Power leads come up out of a motor housing and must turn rearward into a receptacle. This piece joins the two. The datum is the centre of its seat on the housing's flat top.
- Housing: round recess 38.5 across and 2.4 deep; M3 threads on a 31.75 square; lead opening 24 wide by 14 long, centred 4.5 rearward; earth screw 8 forward.
- Receptacle, facing rearward: flange 41.3 square, M3 screws on a 31.75 square, rear barrel 31.75 across and 5 long, crimp cups 4 further in.
- A gasket at each joint, 37.5 x 33 x 1.5, to be clamped to 1.2.
- Nothing higher than 60.
- All screws must be reachable with the receptacle's end in place.
- IP65 against coolant; over 100 °C.
- Quantity: 1,500 a year.

A hollow bend with two square ends suits a gravity die and two steel cores, one from the foot and one from the mouth. It is cast in A356, milled on both end faces, drilled and painted. Both end faces are masked from the paint, and so is the housing under the foot: the leads carry 300 V, and the elbow and the receptacle's shell are earthed to the housing through these faces.

The receptacle's axis lies 33.5 mm up, so the top ends at 54. The tower's bore is 29 mm at the foot, which clears both the lead opening and the earth screw, in a tower 37 mm wide.

The foot's screws fall on the tower's corners, so flutes of 3.5 mm radius make way for their 5.5 mm heads and still leave over 4 mm of wall round the tower's bore. The rear flutes end under the neck at about 28 mm. A low-head M3 x 12 lifts in from the side there and is tightened with a ball-end key.

A 1.2 mm pilot under the foot enters the housing's recess and leaves 1.2 mm for the gasket. At the mouth a recess of the same depth does this, and a 32.2 mm bore takes the barrel.

The part in CadQuery (millimetres):

```python
"""Elbow."""

import math
import cadquery as cq

DRAFT, SEAT_DRAFT = 1.5, 0.6
CAST_FILLET = 2
PITCH = {2.5: 0.45, 3: 0.5, 4: 0.7, 6: 1, 8: 1.25}
TAP_DRILL = {2.5: 2.05, 3: 2.5, 4: 3.3, 6: 5, 8: 6.8}
CLEARANCE = {2.5: 2.9, 3: 3.4, 4: 4.5, 6: 6.6}
DRILL_POINT = 140
GASKET_GAP = 1.2
FOOT_W = 41.3
FOOT_T = 7
FOOT_CORNER = 4
FOOT_HOLES = 31.75
TOWER_W, TOWER_H, FLUTE_R, TOWER_EDGE, NECK_FROM = 37, 52, 3.5, 2.2, 28
MOUTH_H, MOUTH_FROM, MOUTH_TO = 33.5, 19, 26.5
ELBOW_EDGE, ELBOW_BLEND = 1, 0.7  # rounded edges of foot and mouth, and the blends where the tower meets them
TOWER_BORE, TOWER_ROOF, MOUTH_BORE, MOUTH_THREAD_DEPTH, GASKET_SEAT_D = 29, 4, 25, 7, 38.5
BARREL_BORE, BARREL_DEPTH = 32.2, 5.5  # takes the receptacle's 31.75 rear barrel
FOOT_PILOT_H = 1.2
FOOT_PILOT_PLAY = 0.15


def square_of(pitch, x=0, y=0):
    return [(x + i * pitch / 2, y + j * pitch / 2) for i, j in ((1, 1), (-1, 1), (-1, -1), (1, -1))]


def lean(height, angle=DRAFT):
    return height * math.tan(math.radians(angle))


def rounded(points):
    """Each corner of a closed outline as (start, middle, end) of its arc; a sharp corner is one point."""
    corners = []
    for before, p, after in zip(points[-1:] + points[:-1], points, points[1:] + points[:1]):
        corner = cq.Vector(*p[:2])
        if len(p) == 2:
            corners.append((corner,))
            continue
        u, v = ((cq.Vector(*q[:2]) - corner).normalized() for q in (before, after))
        half = math.acos(u.dot(v)) / 2
        trim = p[2] / math.tan(half)
        corners.append((corner + u * trim, corner + (u + v).normalized() * (p[2] / math.sin(half) - p[2]), corner + v * trim))
    return corners


def outline(workplane, points):
    """A closed wire through (u, v) points; a third number rounds that corner."""
    corners = rounded(points)
    start = corners[0][-1]
    wire = workplane.moveTo(start.x, start.y)
    for corner in corners[1:] + corners[:1]:
        wire = wire.lineTo(corner[0].x, corner[0].y)
        if len(corner) == 3:
            wire = wire.threePointArc(corner[1], corner[2])
    return wire.close()


def drill_depth(thread, depth):
    """How deep the core hole of a blind thread is, to its shoulder."""
    return depth + 2 * PITCH[thread]


def point_length(d):
    return d / 2 / math.tan(math.radians(DRILL_POINT / 2))


def tapped_hole(thread, depth):
    """A blind thread with its core hole, down from the origin."""
    core, shoulder = TAP_DRILL[thread], drill_depth(thread, depth)
    return (
        cq.Workplane("XZ")
        .polyline([
            (0, 0),
            (thread / 2, 0),
            (thread / 2, -depth),
            (core / 2, -depth),
            (core / 2, -shoulder),
            (0, -shoulder - point_length(core)),
        ])
        .close()
        .revolve(360, (0, 0), (0, 1))
    )


def edges_on(part, plane, where=lambda middle: True):
    """The edges of a half elbow that lie in a plane, but not in its parting."""
    return part.edges().filter(
        lambda edge: edge.positionAt(0.5).x > 0.1
        and all(abs(plane.toLocalCoords(edge.positionAt(t)).z) < 0.001 for t in (0, 0.5, 1))
        and where(edge.positionAt(0.5))
    )


def slope(z, sign=1):
    return cq.Plane((0, 0, z), normal=(sign * math.sin(math.radians(DRAFT)), 0, math.cos(math.radians(DRAFT))))


def beyond(plane, depth=100):
    """A block on one side of a plane, to trim with."""
    return cq.Workplane(plane).rect(200, 200).extrude(depth)


# the outside of the elbow on one side of its parting
w, f = TOWER_W / 2, FOOT_W / 2
flute = FOOT_HOLES / 2 - FLUTE_R
roof = slope(TOWER_H)
foot_top = cq.Plane((FOOT_HOLES / 2, 0, FOOT_T), normal=(lean(1, SEAT_DRAFT), 0, 1))
neck = slope(NECK_FROM - lean(w), -1)
flange_front = cq.Plane((f, MOUTH_FROM, 0), normal=(-lean(1), 1, 0))
side = cq.Plane((w, 0, 0), normal=(1, 0, 0))

# tower, with a flute for the front screw and a rounded roof
half = outline(cq.Workplane("XY"), [
    (0, -w),
    (flute, lean(flute) - w, TOWER_EDGE),
    (flute, -flute, FLUTE_R),
    (w, lean(w - flute) - flute, TOWER_EDGE),
    (w, MOUTH_FROM + 1),
    (0, MOUTH_FROM + 1),
]).extrude(TOWER_H + 1).cut(beyond(roof))
half = edges_on(half, roof, lambda m: m.y < MOUTH_FROM).fillet(TOWER_EDGE - 0.1)

# the rear flute ends under the neck
recess = outline(cq.Workplane("XY"), [
    (w + 1, flute - lean(w + 1 - flute)),
    (flute, flute, FLUTE_R),
    (flute, f + 1),
    (w + 1, f + 1),
]).extrude(NECK_FROM + 1).cut(beyond(neck))
recess = edges_on(recess, neck, lambda m: m.x < w and m.y < f).fillet(ELBOW_EDGE)
half = half.cut(recess)
half = edges_on(half, side, lambda m: flute - 1 < m.y < MOUTH_FROM and m.z < NECK_FROM + 1).fillet(ELBOW_EDGE)

# the wall between foot and mouth
behind = outline(cq.Workplane("XY"), [
    (0, w),
    (flute + 1, w - lean(flute + 1)),
    (flute + 1, f + 1),
    (0, f + 1),
]).extrude(MOUTH_H - f + 1).cut(beyond(slope(MOUTH_H - f, -1)))
half = half.cut(behind)

# foot, with the least draft on top, where the screws' heads bear
foot = outline(cq.Workplane("XY"), [
    (0, -f),
    (f, lean(f) - f, FOOT_CORNER),
    (f, f - lean(f), FOOT_CORNER),
    (0, f),
]).extrude(FOOT_T + 1).cut(beyond(foot_top))
half = half.union(edges_on(foot, foot_top).fillet(ELBOW_EDGE))

# mouth flange
flange = outline(cq.Workplane("XZ", origin=(0, MOUTH_TO, 0)), [
    (0, MOUTH_H - f),
    (f, MOUTH_H - f + lean(f), FOOT_CORNER),
    (f, MOUTH_H + f - lean(f), FOOT_CORNER),
    (0, MOUTH_H + f),
]).extrude(MOUTH_TO - MOUTH_FROM + 1).cut(beyond(flange_front, -100))
half = half.union(edges_on(flange, flange_front).fillet(ELBOW_EDGE))

half = edges_on(half, foot_top, lambda m: max(m.x, abs(m.y)) < w + 0.1).fillet(ELBOW_BLEND)
half = edges_on(half, flange_front, lambda m: m.x < w + 0.1 and NECK_FROM < m.z < TOWER_H).fillet(ELBOW_BLEND)

top = TOWER_H - TOWER_ROOF
tower_core = outline(cq.Workplane("XZ"), [
    (0, -FOOT_PILOT_H),
    (TOWER_BORE / 2 + lean(FOOT_PILOT_H), -FOOT_PILOT_H),
    (TOWER_BORE / 2 - lean(top), top, CAST_FILLET),
    (0, top),
]).revolve(360, (0, 0), (0, 1))

MOUTH = cq.Plane((0, MOUTH_TO, MOUTH_H), xDir=(-1, 0, 0), normal=(0, 1, 0))

mouth_core = cq.Workplane(obj=cq.Solid.makeCone(
    MOUTH_BORE / 2 - lean(MOUTH_TO), MOUTH_BORE / 2, MOUTH_TO,
    pnt=cq.Vector(0, 0, MOUTH_H), dir=cq.Vector(0, 1, 0),
))

thread_hole = tapped_hole(3, MOUTH_THREAD_DEPTH).val()

elbow = (
    half.mirror("YZ", union=True)
    .union(cq.Workplane("XY").circle((GASKET_SEAT_D - FOOT_PILOT_PLAY) / 2).extrude(-FOOT_PILOT_H))
    .cut(tower_core)
    .cut(mouth_core)
    .cut(cq.Workplane(MOUTH).circle(GASKET_SEAT_D / 2).extrude(-GASKET_GAP))
    .cut(cq.Workplane(MOUTH).circle(BARREL_BORE / 2).extrude(-BARREL_DEPTH))
    .cut(
        cq.Workplane(MOUTH)
        .pushPoints(square_of(FOOT_HOLES)[:2])
        .eachpoint(lambda loc: thread_hole.moved(loc), True)
    )
    .cut(
        cq.Workplane(MOUTH)
        .pushPoints(square_of(FOOT_HOLES)[2:])
        .circle(3 / 2)
        .extrude(-(MOUTH_TO - MOUTH_FROM + 1))
    )
    .cut(
        cq.Workplane("XY")
        .pushPoints(square_of(FOOT_HOLES))
        .circle(CLEARANCE[3] / 2)
        .extrude(FOOT_T + 1)
    )
)

result = elbow
```
